Two L-shaped heaters cover the four walls of a vacuum oven's chamber, and this part separates one heater's live windings, 120 V to earth, from the steel sheath laid over them, 276 mm long and ending 110 mm past each wall's middle. The windings' outside lies 130.6 mm from the chamber's axis and turns back 104.4 mm from each wall's middle, a live strip of 20.45 mm outside radius joins them round the corner, and 6 mm tabs leave the rear edge 100 mm from the middle, away from the corner. Each wall has 12 mm long M5 studs with 6.5 mm flanges 0.8 mm high, at 9, 145 and 267 mm from the rear edge on a line 55 mm toward the corner, and at 9, 131 and 267 mm on a line 55 mm away from it; one wall, not the same on both heaters, adds an M3 stud 80 mm away at 131 mm, with a nut already on it, 5.5 mm across flats, that stands 0.8 to 3.2 mm off the wall. The L is pushed on diagonally, heat is estimated at 370 °C, and 600 are made yearly.

Mica sheet insulates at 370 °C, and 0.4 mm of it is enough to part 120 V. One sheet covers both walls, so no joint lies over the live strip at the corner. The corner is formed hot to an inside radius of 20.6 mm, 0.15 mm clear of that strip.

The free edges run 5.6 mm past the ribbon's turns. At each tab an ear 20 mm wide stands 8 mm out of the rear edge, which keeps the tab away from the sheath's cut edge.

The stud slots are 8 x 20 mm. They run 12 mm away from the corner, a stud's length, so the L can move diagonally onto both walls at once. The flanges end 0.8 mm off the wall, under this sheet, which starts 1.6 mm off it. The slots' width leaves 1.5 mm beside each M5 stud, and the steel wall grows 129 mm x 17e-6 x 300 K = 0.66 mm at the end studs. The M3 stud's nut, 6.35 mm over its corners, has 0.8 mm on each side, and so near the middle it hardly moves. Both walls have the slot for the M3 stud, so one part fits either heater. All openings are laser cut in the flat.

The model, in FreeCAD:

```python
"""Outer mica."""

import math

import FreeCAD as App
import Part
from FreeCAD import Vector

CHAMBER = 248
WALL = 5
CORNER = 14
HALF = CHAMBER / 2 + WALL
HEATER_L = 276
HEATER_REACH = 110
CARD_T = 0.5
RIBBON_T = 0.15
LAYERS = (0.4, 0.4, CARD_T + 2 * RIBBON_T, 0.4, 0.5)  # liner, mica, wound card, mica, sheath
EAR_OUT = 8
EAR_W = 20
BRACE_U = 55
BRACE_END = 9
BRACE_STAGGER = 7
BRACE_HOLES = (BRACE_END - HEATER_L / 2, BRACE_STAGGER, HEATER_L / 2 - BRACE_END)
STUD_L = 12
HEATER_SLOT = 8  # it clears the studs and the M3 stud's nut while the wall grows under the heater
SENSOR_U, SENSOR_V = -80, HEATER_L / 2 - BRACE_STAGGER  # the M3 stud, which only one of a heater's walls has


def span(origin, along, u0, u1, v0, v1):
    """A rectangle by its edges."""
    corners = [(u0, v0), (u1, v0), (u1, v1), (u0, v1), (u0, v0)]
    return Part.Face(Part.makePolygon([origin + along * u + Vector(0, 0, v) for u, v in corners]))


def folded(out, t, radius):
    """The section of a sheet with one square fold: its outer faces lie at x = out and y = out, and radius is the fold's inner one."""
    inner = out - t
    centre = inner - radius
    near = centre + (radius + t) * math.sqrt(0.5)
    far = centre + radius * math.sqrt(0.5)
    a, b = Vector(out, -HEATER_REACH, 0), Vector(out, centre, 0)
    c, d = Vector(centre, out, 0), Vector(-HEATER_REACH, out, 0)
    e, f = Vector(-HEATER_REACH, inner, 0), Vector(centre, inner, 0)
    g, h = Vector(inner, centre, 0), Vector(inner, -HEATER_REACH, 0)
    return Part.Face(Part.Wire([
        Part.LineSegment(a, b).toShape(),
        Part.Arc(b, Vector(near, near, 0), c).toShape(),
        Part.LineSegment(c, d).toShape(),
        Part.LineSegment(d, e).toShape(),
        Part.LineSegment(e, f).toShape(),
        Part.Arc(f, Vector(far, far, 0), g).toShape(),
        Part.LineSegment(g, h).toShape(),
        Part.LineSegment(h, a).toShape(),
    ]))


def layer_walls(k):
    """For each wall the origin of a layer's inner face, the level way along that face, and the way that points outward."""
    inner = HALF + sum(LAYERS[:k])
    return (
        (Vector(0, inner, 0), Vector(1, 0, 0), Vector(0, 1, 0)),
        (Vector(inner, 0, 0), Vector(0, 1, 0), Vector(1, 0, 0)),
    )


WALL_STUDS = [(s * BRACE_U, HEATER_L / 2 + s * v) for s in (-1, 1) for v in BRACE_HOLES] + [(SENSOR_U, SENSOR_V)]


def stud_slots(origin, along, studs=WALL_STUDS):
    """They let a heater pass over the studs of both its walls at once."""
    r = HEATER_SLOT / 2
    slots = []
    for u, v in studs:
        stud = origin + along * u + Vector(0, 0, v)
        end = stud - along * STUD_L
        up = Vector(0, 0, r)
        slots.append(Part.Face(Part.Wire([
            Part.LineSegment(end - up, stud - up).toShape(),
            Part.Arc(stud - up, stud + along * r, stud + up).toShape(),
            Part.LineSegment(stud + up, end + up).toShape(),
            Part.Arc(end + up, end - along * r, end - up).toShape(),
        ])))
    return slots


k = 3
ears = True

t, under = LAYERS[k], sum(LAYERS[:k])
out = HALF + under + t
layer = folded(out, t, CORNER + WALL + under).extrude(Vector(0, 0, HEATER_L))
for origin, along, outward in layer_walls(k):
    layer = layer.cut([slot.extrude(outward * t) for slot in stud_slots(origin, along)])
    if ears:
        ear = span(origin, along, -HEATER_REACH, EAR_W - HEATER_REACH, -EAR_OUT, 0)
        layer = layer.fuse(ear.extrude(outward * t))

result = layer.removeSplitter()
Part.show(result)
```
